A robot arm stands on the deck of a small cart. Two of these beams under the deck carry it to the cart's side rails.

- The rails are steel, 40 mm high, with inner faces 460 mm apart. The beam joins them for good, its top level with theirs, and the deck rests on it.
- Two M10 bolts come down through the deck, 37 and 217 mm from the beam's middle, both towards the same end, on its centreline.
- Each bolt runs in a steel sleeve, 16 mm outside and 42 long, which is fixed in from below. The sleeve, not the beam, must take the nut's clamping force.
- At worst one bolt pushes down or pulls up with 1,850 N, and the other with 150 N.
- Indoors, dry. 80 a year.

The beam has to be weldable to steel rails, level with them, and stiff in bending. Square tube 40 × 40 × 3 in S235 does that straight from the saw. It is cut to 460 mm, so it butts between the rails and is welded there.

The worst case is 1,850 N at the inner bolt and 150 N at the outer, which makes about 208 N m at the inner one. Even with the holes taken off the section, that is about 63 MPa.

The top wall has 11 mm holes for the bolts. The bottom wall has 16.2 mm holes in line with them, so each sleeve slides up until it meets the inside of the top wall, and is welded below. The nut then clamps sleeve, top wall and deck, and the hollow tube is not squeezed. The outer hole comes within 5 mm of the end, which the weld to the rail backs up.

CAD program (CadQuery, mm):

```python
"""Arm beam."""

import cadquery as cq

CLEAR = {2.5: 2.9, 3: 3.4, 4: 4.5, 5: 5.5, 6: 6.6, 8: 9, 10: 11}
ARM_AT = (312, -127)
ADAPTER_BOLTS = 180

TUBE, TUBE_WALL, TUBE_R = 40, 3, 4
RAIL_Y = 250
CROSS_L = 2 * RAIL_Y - TUBE
SLEEVE_D = 16

# each tube lies along x about its middle
bore = (
    cq.Workplane("XY")
    .box(CROSS_L, TUBE - 2 * TUBE_WALL, TUBE - 2 * TUBE_WALL)
    .edges("|X")
    .fillet(TUBE_R - TUBE_WALL)
)
tube = cq.Workplane("XY").box(CROSS_L, TUBE, TUBE).edges("|X").fillet(TUBE_R).cut(bore)

bolt_holes = (
    cq.Workplane("XY", origin=(ARM_AT[1], 0, TUBE / 2))
    .rarray(ADAPTER_BOLTS, 1, 2, 1)
    .circle(CLEAR[10] / 2)
    .extrude(-(TUBE_WALL + 1))
)
sleeve_holes = (
    cq.Workplane("XY", origin=(ARM_AT[1], 0, -TUBE / 2))
    .rarray(ADAPTER_BOLTS, 1, 2, 1)
    .circle((SLEEVE_D + 0.2) / 2)
    .extrude(TUBE_WALL + 1)
)

result = tube.cut(bolt_holes).cut(sleeve_holes)
```
